At each end of a belt-driven slide, a rubber bumper catches the carriage if it overruns. Your part holds that bumper.

It stands on a flat aluminium bed, 8 mm thick, in line with a 12 mm wide guide rail and beyond the rail's end. A shoulder 1 mm high runs along the bed, 6 mm to one side of the rail's centre line. One M5 thread in the bed lies on that centre line, 14 mm behind the bumper's mounting face. The bumper has an M4 stud 6 mm long, and its axis is 15.5 mm above the bed. A cover passes 22 mm above the bed.

A full-speed run-in with 9.1 kg, the motor still pushing, puts about 850 N along the bumper's axis. This is rare. Yearly need: 1,200.

A single screw has to hold a block that is pushed high up, so tipping decides the shape. The block is an L: a foot 20 mm long and 7 mm thick, with an 8 mm wall at the front for the bumper.

Tipping about the foot's rear edge, the screw sees 850 × 15.5 / 6 = 2.2 kN, or 155 N/mm² in an M5. At the wall's root the stress is 850 × 8.5 / (12 × 8² / 6) = 56 N/mm², low for 6061-T6. The foot is weakest across the screw's hole, which leaves 6.5 mm of its width. The push is 12 mm above the middle of the foot's thickness, so the stress there is about 850 × 12 / (6.5 × 7² / 6) = 192 N/mm². That is still under the 240 N/mm² at which 6061-T6 yields, enough for a rare knock.

The block is 12 mm wide, like the rail, so its side lies against the shoulder and one screw cannot let it turn. The wall rises 20 mm and stays under the cover. It is deep enough for the whole 6 mm stud.

Friction under the foot may not hold 850 N. The block can then slip 0.25 mm until its 5.5 mm hole meets the screw, which does no harm at a bumper.

It is milled from flat bar, with the bumper's thread added in a jig.

The part in FreeCAD (millimetres):

```python
"""Stop block. z counts from the underside of the 8 mm bed, so the foot stands at z = 8; the bumper's mounting face is at x = 0."""

import FreeCAD as App
import Part
from FreeCAD import Vector

PX = Vector(1, 0, 0)
PZ = Vector(0, 0, 1)
CLEAR = {3: 3.4, 4: 4.5, 5: 5.5, 6: 6.6, 8: 9}
PAD = 8
RAIL_W = 12
CARRIAGE_TOP = 28
BUMPER_Z = 23.5
STOP_L, STOP_T, STOP_FOOT, STOP_SCREW = 20, 8, 7, 14


def block(x0, x1, y0, y1, z0, z1):
    return Part.makeBox(x1 - x0, y1 - y0, z1 - z0, Vector(x0, y0, z0))


# it lies against the rail's shoulder, which keeps it from turning
stop = block(0, STOP_L, -RAIL_W / 2, RAIL_W / 2, PAD, PAD + STOP_FOOT)
stop = stop.fuse(block(0, STOP_T, -RAIL_W / 2, RAIL_W / 2, PAD, CARRIAGE_TOP)).removeSplitter()
stop = stop.cut(Part.makeCylinder(CLEAR[5] / 2, STOP_FOOT, Vector(STOP_SCREW, 0, PAD), PZ))
stop = stop.cut(Part.makeCylinder(4 / 2, STOP_T, Vector(0, 0, BUMPER_Z), PX))

result = stop
Part.show(result)
```
